- Finger grip for the M5 screw that locks a drone's folding arm.
- Datum: underside of the screw's head. The head is knurled, 10.52 mm across and 4.5 mm high, and the grip must stay on it for good.
- Below the head is a round boss, 10 mm across and 4.5 mm high, on a flat surface. The screw turns on this boss.
- The screw is tightened to about 350 N by bare or gloved fingers, then undone by seven turns, during which it rises 5.6 mm.
- Walls stand 10 mm behind the screw's axis and 17.5 mm to either side; the front is open.
- Rain, dust and daily use.
- 800 a year.

A pull of 350 N in an M5 screw takes about 0.2 x 350 x 0.005 = 0.35 N·m. On a 14 mm knob that is 25 N at each of two fingers, and 3 mm stay free to the wall behind. A much larger knob would rub there.

It is turned from 6061-T6 bar, knurled outside and anodised. The 10.5 mm bore is pressed on the knurled head with 0.02 mm of interference, so no set screw can work loose. The bore is blind under a 1.3 mm top, which keeps rain off the press fit from above. Water can still creep up the gap round the boss, so the head gets a thin film of retaining compound before the knob is pressed on. What the bore scrapes off is wiped from under the head before the screw goes into the arm, or it could bond the head to the boss.

The knob is 10 mm high, more than twice the height of the head, for a better grip. Its skirt comes down round the boss with 0.25 mm of play a side and ends 0.3 mm above the flat surface, so the head still seats first. The top edge is broken by 0.6 mm and the bore's mouth by 0.3 mm.

CAD program (build123d, mm):

```python
"""Lock knob."""

from build123d import *

KNOB_D, KNOB_H, KNOB_BORE = 14, 10, 10.5


def side(y=0):
    """The plane at y, drawn in x and z; it extrudes toward -y."""
    return Plane.XZ.offset(-y)


def outline(points, plane=Plane.XY, radius=0):
    """A polygon. A third number at a corner is its radius."""
    corners = [(*p, radius)[:3] for p in points]
    if sum(a[0] * b[1] - a[1] * b[0] for a, b in zip(corners, corners[1:] + corners[:1])) < 0:
        corners.reverse()
    with BuildSketch(plane) as sketch:
        Polygon(*[c[:2] for c in corners], align=None)
        for x, y, r in corners:
            if r:
                fillet(sketch.vertices().sort_by_distance((x, y, 0))[0], r)
    return sketch.sketch


LOCK_HEAD = 4.5
KNOB_TOP = LOCK_HEAD + 1.3
KNOB_SECTION = [(0, KNOB_TOP), (KNOB_D / 2 - 0.6, KNOB_TOP), (KNOB_D / 2, KNOB_TOP - 0.6), (KNOB_D / 2, KNOB_TOP - KNOB_H), (KNOB_BORE / 2 + 0.3, KNOB_TOP - KNOB_H),
                (KNOB_BORE / 2, KNOB_TOP - KNOB_H + 0.3), (KNOB_BORE / 2, LOCK_HEAD), (0, LOCK_HEAD)]

with BuildPart() as knob:
    revolve(outline(KNOB_SECTION, side()))

result = knob.part
```
